A thin aluminium tray, open side down, lies on this plate while its edges are milled in coolant; the plate must carry its web 5 mm above the plate's own seat and hold it by suction of 60 kPa. In mm from the centre of that seat, the tray is 66 x 156 inside and may be laid 1.75 aside, stops 10 in diameter and 4.5 high stand at (28, ±42) and (0, 73), 8 mm pins pass at (-24.5, ±53) and (20, 53), suction comes up an 8 mm bore at the centre, and M4 threads lie at (16.5, ±42) and (-24.5, ±68). Beside an 18 wide spine the seat is cut away over 66 of its length, where empty pushers with their tops at height 2.5 may run in to x ±10; clamping presses down with 724 N, cuts reach 50 N, and 20 plates are made a year.

The plate fills the tray with 0.5 mm of play all round: 65 x 155 x 5 mm. A 1.5 mm chamfer guides in a tray that is laid aside.

Over the cut-away seat it must bridge the pushers. A relief 2.8 mm deep clears them by 0.3 mm and leaves 2.2 mm of metal, only 0.9 mm under the gasket groove. So I use stainless steel, nearly three times as stiff as aluminium, and mill it from a thick blank. The 303 grade cuts easily.

Notches 10.2 mm wide fit round the stops and locate the plate. The groove, 2.5 wide and 1.3 mm deep, lets a 2 mm foam cord stand 0.7 mm proud. Its centre line keeps at least 7.5 mm from the middle of each stop and pin, and encloses about 6,300 mm², or 378 N before the foam's push. A channel 1.5 mm deep along the spine, with shallow branches, spreads the suction.

The part in CadQuery (millimetres):

```python
"""Vacuum plate."""

import cadquery as cq

CLEARANCE = {3: 3.4, 4: 4.5, 5: 5.5, 6: 6.6, 10: 11}  # ISO 273, medium
FLAT_HEAD = {3: (6.72, 2), 4: (8.96, 2.5)}  # ISO 10642: head, key
FLAT_SINK = {3: 0.5, 4: 0.1}  # how far a countersunk head lies under its face
PLATE_W = 160
PLATE_L = 250
BASE_T = 25
POST_H = 108
CARRIER_T = 30
CARRIER_Z = BASE_T + POST_H
NEST_Z = CARRIER_Z + CARRIER_T
RECESS_D = 9
BRACKET_H = 32
BRACKET_Z = CARRIER_Z + 4
CYLINDER_X = 58  # front face of the cylinder, from the foot's seat
SEAT_X, SEAT_Y = PLATE_W / 2 - RECESS_D, PLATE_L / 2 - RECESS_D
GUIDED_H = 30
PUSH_OUT = 75
BAR_GAP = 4
PUSH_Z = BRACKET_Z + BRACKET_H + GUIDED_H / 2
BAR_T = 10
PAD_T = 5
BAR_H = 13
ROD_OUT = PUSH_OUT + BAR_GAP
PAD_REACH = ROD_OUT + BAR_T + PAD_T - CYLINDER_X  # pad's face, inward from the foot's seat
PART_W, PART_L = 2 * (SEAT_X - PAD_REACH), 2 * (SEAT_Y - PAD_REACH)
PART_RIM = 2
NEST_H = 25
BOSS_R = 5
CORE_T, CORE_PLAY, CORE_LEAD = 5, 0.5, 1.5  # the vacuum plate fills the part; its chamfer seats a part that is laid 1.75 aside
CORE_W, CORE_L, CORE_Z = PART_W - 2 * (PART_RIM + CORE_PLAY), PART_L - 2 * (PART_RIM + CORE_PLAY), NEST_Z + NEST_H
CORE_M = 4
CHANNEL_R = 4.5
RELIEF_W, SPINE_W, BRIDGE_GAP = 66, 18, 0.3  # with no part loaded, the side pushers run out their stroke under the vacuum plate
BRIDGE_Z = PUSH_Z + BAR_H / 2 + BRIDGE_GAP - CORE_Z  # leaves 2.2 of steel, which gives 0.025 under 50 N at its edge
STOP_D = 10
STOP_Y = 42
STOP_NOTCH_W = STOP_D + 0.2  # the stops locate the vacuum plate
STOP_INSET = PART_RIM + STOP_D / 2
STOPS = [(PART_W / 2 - STOP_INSET, -STOP_Y), (PART_W / 2 - STOP_INSET, STOP_Y), (0, PART_L / 2 - STOP_INSET)]
CORE_SCREWS = [(x, s * y) for x, y in ((16.5, STOP_Y), (-24.5, 68)) for s in (-1, 1)]  # outside the gasket
GASKET_W = 2.5
GASKET_DEPTH = 1.3
GASKET_R = 3
GASKET_INSET = 4.5
STOP_BAY_X, BAY = 9, 7.5  # the gasket keeps so far from the middle of each stop and pin
SUCTION_W, SUCTION_DEPTH, SUCTION_ENDS = 4, 1.5, (-65, 57)  # channel along the spine
BRANCH_DEPTH, BRANCHES = 0.5, [(-20, -22, 22), (0, -22, 22), (20, -22, 22), (-61, -11, 22)]  # channels across: y, from x, to x
FEED_D = 8
FRONT_LIFT_X = -24.5
LIFT_Y = 53
THIN_PIN_X = 20
PIN_HOLE_D = 8.5
PINS = [(FRONT_LIFT_X, -LIFT_Y), (FRONT_LIFT_X, LIFT_Y), (THIN_PIN_X, LIFT_Y)]

GASKET_X, GASKET_Y, PIN_BAY_X = CORE_W / 2 - GASKET_INSET, CORE_L / 2 - GASKET_INSET, FRONT_LIFT_X + BAY
GASKET_LINE = [
    (GASKET_X, -GASKET_Y), (GASKET_X, -STOP_Y - BAY), (STOP_BAY_X, -STOP_Y - BAY), (STOP_BAY_X, BAY - STOP_Y), (GASKET_X, BAY - STOP_Y),
    (GASKET_X, STOP_Y - BAY), (STOP_BAY_X, STOP_Y - BAY), (STOP_BAY_X, STOPS[2][1] - BAY), (PIN_BAY_X, STOPS[2][1] - BAY),
    (PIN_BAY_X, LIFT_Y - BAY), (-GASKET_X, LIFT_Y - BAY), (-GASKET_X, BAY - LIFT_Y), (PIN_BAY_X, BAY - LIFT_Y), (PIN_BAY_X, -GASKET_Y)]


def sink_d(m):
    return FLAT_HEAD[m][0] + 2 * FLAT_SINK[m]


def gasket_body(offset):
    """What lies inside the gasket's line, moved out by offset, as deep as the groove."""
    line = cq.Wire.makePolygon([cq.Vector(x, y, CORE_T) for x, y in GASKET_LINE], close=True)
    line = line.fillet2D(GASKET_R, line.Vertices())
    return cq.Workplane(obj=line).toPending().offset2D(offset).extrude(-GASKET_DEPTH)


side_notches = (
    cq.Workplane()
    .pushPoints([(x + STOP_D / 2, y) for x, y in STOPS[:2]])
    .slot2D(STOP_D + STOP_NOTCH_W, STOP_NOTCH_W)
    .extrude(CORE_T)
)
end_notch = (
    cq.Workplane()
    .moveTo(STOPS[2][0], STOPS[2][1] + STOP_D / 2)
    .slot2D(STOP_D + STOP_NOTCH_W, STOP_NOTCH_W, 90)
    .extrude(CORE_T)
)
reliefs = (
    cq.Workplane()
    .pushPoints([(s * (CORE_W + SPINE_W / 2) / 2, 0) for s in (-1, 1)])
    .rect(CORE_W - SPINE_W / 2, RELIEF_W)
    .extrude(BRIDGE_Z)
    .edges("|Z")
    .fillet(CHANNEL_R)
)
gasket_groove = gasket_body(GASKET_W / 2).cut(gasket_body(-GASKET_W / 2))

plate = (
    cq.Workplane()
    .rect(CORE_W, CORE_L)
    .extrude(CORE_T)
    .edges("|Z")
    .fillet(BOSS_R)
    .faces(">Z")
    .edges()
    .chamfer(CORE_LEAD)
    .faces(">Z")
    .workplane(origin=(0, 0, CORE_T))
    .tag("top")
    .moveTo(0, sum(SUCTION_ENDS) / 2)
    .slot2D(SUCTION_ENDS[1] - SUCTION_ENDS[0] + SUCTION_W, SUCTION_W, 90)
    .cutBlind(-SUCTION_DEPTH)
)
for y, start, end in BRANCHES:
    plate = (
        plate.workplaneFromTagged("top")
        .moveTo((start + end) / 2, y)
        .slot2D(end - start + SUCTION_W, SUCTION_W)
        .cutBlind(-BRANCH_DEPTH)
    )
plate = (
    plate.cut(side_notches)
    .cut(end_notch)
    .cut(reliefs)
    .cut(gasket_groove)
    .workplaneFromTagged("top")
    .pushPoints([(0, 0)])
    .hole(FEED_D)
    .workplaneFromTagged("top")
    .pushPoints(PINS)
    .hole(PIN_HOLE_D)
    .workplaneFromTagged("top")
    .pushPoints(CORE_SCREWS)
    .cskHole(CLEARANCE[CORE_M], sink_d(CORE_M), 90)
)

result = plate
```
